- Axle on which a quadcopter's arm folds through 95°, by hand.
- Measured from the outer face of the first cheek, it passes a fixed cheek (0 to 4.5 mm), two arm lugs (4.6 to 8.1 and 15.9 to 19.4 mm) and a second fixed cheek (19.5 to 24 mm). All bores are 4 mm H7.
- Full thrust puts 228 N across it, shared by the two lugs.
- Play in the lugs shows up about twelve times larger at the motor.
- It must not turn with the arm, work loose, or draw the cheeks together on the lugs.
- The owner must be able to take it out for repair.
- It runs greased, outdoors, with grit about. 6,000 a year.

Strength is no problem: 114 N at each side, over the 7.4 mm² left round the end thread, is 15 MPa in shear. Bending counts for more. If the pressed end had to carry both lugs alone, 114 N at 2.35 mm and again at 13.65 mm from the neck's end would make 1,824 N mm. On the 3.96 mm shank that is 299 MPa, a third of the 900 MPa that hardened 42CrMo4 bears before it yields. Wear and play set the design. The pin is turned from 42CrMo4, hardened, ground to 3.96 mm and brass-plated, which leaves 0.04 mm in the bores.

Under the head, a neck 4.02 mm across and 4 mm long is pressed into the first cheek. It stays inside the 4.5 mm cheek, so the lugs run on the free diameter, and the pin turns neither with the arm nor with its screw.

An M2.5 screw in the far end keeps the pin in. The shank is 24.4 mm long, held to ±0.1 mm, 0.4 mm more than the cheeks measure. The screw's head seats on the pin, so that it can't pinch the fork. The 24 mm across the cheeks has a general tolerance of ±0.2 mm: at 24.2 mm, a 24.1 mm shank would end 0.1 mm short and the screw would draw the cheeks together. Even the shortest shank, 24.3 mm, stands 0.1 mm proud there. With the screw out, the pin can be pressed back.

The model, in build123d:

```python
"""Pivot pin. Hardened, ground and brass-plated: it carries some 12 times the force at the motor, and runs greased."""

from build123d import *

M25 = 2.5
M25_CORE = 2.05
LEAD_IN = 0.3
BASE_W = 24
PIN_D, PIN_HEAD_D, PIN_HEAD_H = 3.96, 5.5, 1
PIN_NECK_D, PIN_NECK_L = 4.02, 4  # pressed into the cheek, so that the pin turns neither with its screw nor with the arm
PIN_L = BASE_W + 0.4  # held to ±0.1: the screw seats on the pin's end, clear of the cheek, even where the cheeks measure 0.2 over
END_THREAD, END_DRILL = 6.8, 8
UP = (Align.CENTER, Align.CENTER, Align.MIN)
DOWN = (Align.CENTER, Align.CENTER, Align.MAX)

with BuildPart() as pin:
    Cylinder(PIN_HEAD_D / 2, PIN_HEAD_H, align=DOWN)
    Cylinder(PIN_NECK_D / 2, PIN_NECK_L, align=UP)
    Cylinder(PIN_D / 2, PIN_L, align=UP)
    ends = pin.edges().filter_by(GeomType.CIRCLE).sort_by(Axis.Z)
    chamfer([ends[0], ends[-1]], LEAD_IN)
    with Locations((0, 0, PIN_L)):
        CounterBoreHole(M25_CORE / 2, M25 / 2, END_THREAD, END_DRILL)

result = pin.part
```
